Two feet, 600 a year, carry a 354 kg transformer case with its underside 80 above a wet, often corrosive floor. Taking the ground below the case's middle as datum, each foot takes two M10 floor anchors, 250 ahead and 250 behind and 200 from the centreline, which must be in reach from above once the unit stands in place; the case ends 225 each way, and its door, whose lower edge is 53 above the ground, swings out over the front anchors. Half the weight, 354 × 9.81/2 = 1.74 kN, comes down on each foot 202 from the centreline, along a skid inside the case that bears from 201 behind to 27 ahead.

Anchors in reach beyond both ends of the case call for a foot longer than the case, but low where it sticks out. A channel folded from 5 mm 316 plate does this in one piece, 530 long and 80 high.

It opens outward, so the lower flange, 55 wide, lies open to the spanner. The upper flange, 45 wide, is welded under the case and is only 410 long. Beyond it the web slopes from 48 down to 25, which leaves the 12.7 anchor holes open from above and lets the door's edge pass at 53.

The load stands 29.5 outside the middle of the web and bends it. Counting only the 228 of the upper flange on which the skid bears, that is 1740 × 29.5/(228 × 5²/6) = 54 N/mm², well below the yield of 316.

The part in FreeCAD (millimetres):

```python
"""Foot. A channel that opens outward; its ends are cut back, so that the anchors are in reach and the door swings over them.

The origin is on the ground at the back of the web, halfway along it and 170 from the case's centreline; y points outward."""

import FreeCAD as App
import Part
from FreeCAD import Vector

FOOT_H, FOOT_T, FOOT_R = 80, 5, 7
FOOT_L = 530
FOOT_SPAN = 450
FOOT_TOE, FOOT_SEAT, FOOT_SEAT_L, FOOT_NOSE, FOOT_KNEE = 55, 45, 410, 25, 48  # the channel's flanges, and its web at the ends
FOOT_HOLE, FOOT_PITCH_X, FOOT_PITCH_Y = 12.7, 500, 400  # for M10 floor anchors, clear of case and door
FOOT_Y = FOOT_SPAN / 2 - FOOT_TOE
SIDES = (-1, 1)


def bend(shape, y, radius):
    """Round the full-length edges of the channel that lie at y."""
    edges = [e for e in shape.Edges if abs(e.Length - FOOT_L) < 0.001 and abs(e.CenterOfMass.y - y) < 0.001]
    return shape.makeFillet(radius, edges)


section = [
    (0, 0),
    (FOOT_TOE, 0),
    (FOOT_TOE, FOOT_T),
    (FOOT_T, FOOT_T),
    (FOOT_T, FOOT_H - FOOT_T),
    (FOOT_SEAT, FOOT_H - FOOT_T),
    (FOOT_SEAT, FOOT_H),
    (0, FOOT_H),
    (0, 0),
]
profile = Part.makePolygon([Vector(-FOOT_L / 2, y, z) for y, z in section])
foot = Part.Face(profile).extrude(Vector(FOOT_L, 0, 0))
foot = bend(foot, 0, FOOT_R + FOOT_T)
foot = bend(foot, FOOT_T, FOOT_R)

for end in SIDES:
    corners = [
        (FOOT_L / 2, FOOT_NOSE),
        (FOOT_L / 2, FOOT_H),
        (FOOT_SEAT_L / 2, FOOT_H),
        (FOOT_SEAT_L / 2, FOOT_KNEE),
        (FOOT_L / 2, FOOT_NOSE),
    ]
    outline = Part.makePolygon([Vector(end * x, -FOOT_TOE, z) for x, z in corners])
    foot = foot.cut(Part.Face(outline).extrude(Vector(0, 2 * FOOT_TOE, 0)))
    hole = Part.makeCylinder(FOOT_HOLE / 2, 3 * FOOT_T, Vector(end * FOOT_PITCH_X / 2, FOOT_PITCH_Y / 2 - FOOT_Y, -FOOT_T))
    foot = foot.cut(hole)

result = foot
Part.show(result)
```
